The pillar of a sewing head has an opening in front that isn't used. It has to be closed, so that lint stays out and the front looks finished.
- The opening is 16 mm across, in an iron wall 8 mm thick with a flat outer face.
- An M3 thread in the same wall lies 34 mm to the left of its centre, at the same height.
- Nothing behind the wall may be touched.
- Room in front, from the opening's centre: 40 mm to the left, 80 to the right, 30 up, 38 down, and 10 outward.
- A service technician takes it off with a hex key, from the front.
- Sleeves and cloth brush past it.
- The builder needs 20 a year.

Nothing loads this piece, and 20 a year don't pay for a mould, so it is printed in PA12.

A spigot 15.8 mm across fits the 16 mm opening with 0.1 mm all round. It is 8 mm long, as deep as the wall, so it doesn't reach into the pillar. A small chamfer at its tip helps it in.

The visible disc is 56 mm across and 4 mm thick, with a 3 mm radius round its front edge so that cloth slides over it. Its radius of 28 mm stays within the 30 mm free above.

The thread lies outside the disc, so an ear reaches out to it. The ear is 2 mm thick and ends in a 4 mm radius round a 3.4 mm hole. The screw's head stays in the open, where the key reaches it, and the screw also keeps the plug from turning or falling out.

The part in build123d (millimetres):

```python
"""Blank plug."""

import math
from build123d import *

UP = (0, 0, 1)
CLEAR = {3: 3.4, 4: 4.5, 5: 5.5, 6: 6.6, 8: 9, 10: 11}
PLUG_EAR, PLUG_EAR_T = 34, 2


def polar(point, length, angle):
    return point[0] + length * math.cos(math.radians(angle)), point[1] + length * math.sin(math.radians(angle))


def heading(start, end):
    return math.degrees(math.atan2(end[1] - start[1], end[0] - start[0]))


def outline(points, plane=Plane.XY, inset=0):
    """A sketch through corners (u, v) or (u, v, radius); inset moves the sides of a counter-clockwise one inward."""
    corners = [Vector(*p[:2]) for p in points]
    if inset:
        normals = [Vector(a.Y - b.Y, b.X - a.X).normalized() for a, b in zip(corners, corners[1:] + corners[:1])]
        corners = [c + (normals[k - 1] + normals[k]) * inset / (1 + normals[k - 1].dot(normals[k])) for k, c in enumerate(corners)]
    clockwise = sum(a.cross(b).Z for a, b in zip(corners, corners[1:] + corners[:1])) < 0
    with BuildSketch(plane) as sketch:
        Polygon(*(corners[::-1] if clockwise else corners), align=None)
        for corner, point in zip(corners, points):
            if len(point) > 2:
                fillet(sketch.vertices().sort_by_distance(corner)[0], point[2])
    return sketch.sketch


def wrap(wheels, plane=Plane.XY):
    """A sketch bounded by a taut band, counter-clockwise round wheels (centre, radius); a negative radius presses on its back."""
    leaves = [heading(a, b) - 90 + math.degrees(math.asin((ra - rb) / math.dist(a, b))) for (a, ra), (b, rb) in zip(wheels, wheels[1:] + wheels[:1])]
    with BuildSketch(plane) as sketch:
        with BuildLine():
            for k, (centre, r) in enumerate(wheels):
                sweep = (leaves[k] - leaves[k - 1]) % 360 - (360 if r < 0 else 0)
                ThreePointArc(*(polar(centre, r, leaves[k - 1] + sweep * f) for f in (0, 0.5, 1)))
                Line(polar(centre, r, leaves[k]), polar(*wheels[(k + 1) % len(wheels)], leaves[k]))
        make_face()
    return sketch.sketch


def boss(start, way, diameter, length, mode=Mode.ADD):
    with Locations(Plane(start, z_dir=way)):
        Cylinder(diameter / 2, length, align=(Align.CENTER, Align.CENTER, Align.MIN), mode=mode)


def drilled(start, way, diameter, depth, sink=0):
    """A hole; sink is the diameter of a 90 degree countersink at its mouth."""
    boss(start, way, diameter, depth, Mode.SUBTRACT)
    if sink:
        with Locations(Plane(start, z_dir=way)):
            Cone(sink / 2, diameter / 2, (sink - diameter) / 2, align=(Align.CENTER, Align.CENTER, Align.MIN), mode=Mode.SUBTRACT)


def turned(*profile, mode=Mode.ADD):
    revolve(outline(profile, Plane.XZ), Axis.Z, mode=mode)


with BuildPart() as plug:
    turned((0, -8), (7.4, -8), (7.9, -7.5), (7.9, 0), (28, 0), (28, 4, 3), (0, 4))
    extrude(wrap([((0, 0), 8), ((-PLUG_EAR, 0), 4)]), PLUG_EAR_T)
    drilled((-PLUG_EAR, 0, 0), UP, CLEAR[3], PLUG_EAR_T)

result = plug.part
```
